A robot's forearm shell rolls below the elbow, and a gap would show there. This part fills it and stays with the elbow. Datum: where the elbow axis meets the forearm's axis; x along the elbow axis toward the body, z up the forearm.

- Elbow bracket: its foot, between z −41 and −48, reaches from x −28 to 28 and y −23 to 23, with the two corners on the +x side cut off from (12, ±23) to (28, ±13). M3 threads lie in the face at x 28, at y ±8, z −44.5.
- Elbow drive: 62 mm round on the x axis.
- Forearm drive: under the bracket's foot, round on the z axis. Its outer ring turns with the forearm. The ring's front lies at z −49 and is 48 mm across; a chamfer widens it to 49 mm at z −49.5.
- Forearm shell: begins at z −50, about 80 mm across and centred on x −2. It rolls 90° each way.
- A 3 mm cable comes down the face at x 28, y 0 and turns in through a slot in the foot.
- The cuff is slipped on from below before the forearm is joined. 100 a year.

Only about 19 mm lies between the drive and the rolling shell, so I make a low solid ring rather than a thin cover: 80 mm across, 10.7 high, from z −38.5 to −49.2. That leaves 0.8 mm to the forearm shell. The ring is centred 2 mm off the axis like the shell, so the two line up when the forearm is straight. Its top edge is rounded by 3 mm.

The opening follows the bracket's foot with 1 mm of play at the sides and back. At x 28 it has none, because there the two screws pull it tight. They sit in wells with 2.5 mm floors, so the heads stay inside the ring.

The cuff's underside reaches 0.2 mm below the front of the forearm drive's turning ring, which is 48.4 mm across at that height. The opening is only 48 mm wide, so with plain edges the two would overlap by about 0.2 mm on each side and rub. The opening's lower edges at y ±24 therefore have a 1.5 mm chamfer, which leaves 0.9 mm.

A notch 6 mm wide in the upper edge lets the cable pass between ring and bracket. PA12 printed from powder suits a thick little ring of this kind at a hundred a year. It is painted dark.

CAD program (CadQuery, mm):

```python
"""Elbow cuff. The dark ring above the forearm shell. Its origin is where the elbow axis meets the forearm's axis."""

import cadquery as cq

CLEAR = {2: 2.4, 3: 3.4, 4: 4.5, 5: 5.5, 6: 6.6}
COUNTERBORE = {2: 4.4, 3: 6, 4: 8, 5: 9.5, 6: 11}
KNUCKLE_DROP = 48  # from the elbow axis down to the underside of the bracket's foot
WALL = 2.5

CUFF_SPOTS = [(28, y, 3.5 - KNUCKLE_DROP) for y in (-8, 8)]  # the two threads in the bracket's foot


def screw_wells(body, spots, thread=3):
    """A well down each boss, with a floor of one wall for the screw's head."""
    for spot in spots:
        plane = cq.Workplane("YZ", origin=spot)
        body = body.cut(plane.circle(CLEAR[thread] / 2).extrude(WALL))
        body = body.cut(plane.workplane(offset=WALL).circle((COUNTERBORE[thread] + 0.5) / 2).extrude(150))
    return body


cuff = (
    cq.Workplane("XY", origin=(-2, 0, -49.2))
    .circle(40)
    .extrude(49.2 - 38.5)
    .faces(">Z")
    .edges()
    .fillet(3)
)
cuff = cuff.cut(
    cq.Workplane("XY", origin=(0, 0, -50))
    .polyline([(-29, -24), (12, -24), (28, -14), (28, 14), (12, 24), (-29, 24)])
    .close()
    .extrude(20)
)
# 1.5 mm chamfers, clear of the forearm drive's turning ring
cuff = cuff.cut(
    cq.Workplane("YZ", origin=(-29, 0, 0))
    .polyline([(-26.3, -50), (26.3, -50), (24, -47.7), (-24, -47.7)])
    .close()
    .extrude(29 + 12)
)
# way for the cable
cuff = cuff.cut(cq.Workplane("XY", origin=(25.5, 0, -43)).rect(11, 6).extrude(13))
cuff = screw_wells(cuff, CUFF_SPOTS)

result = cuff
```
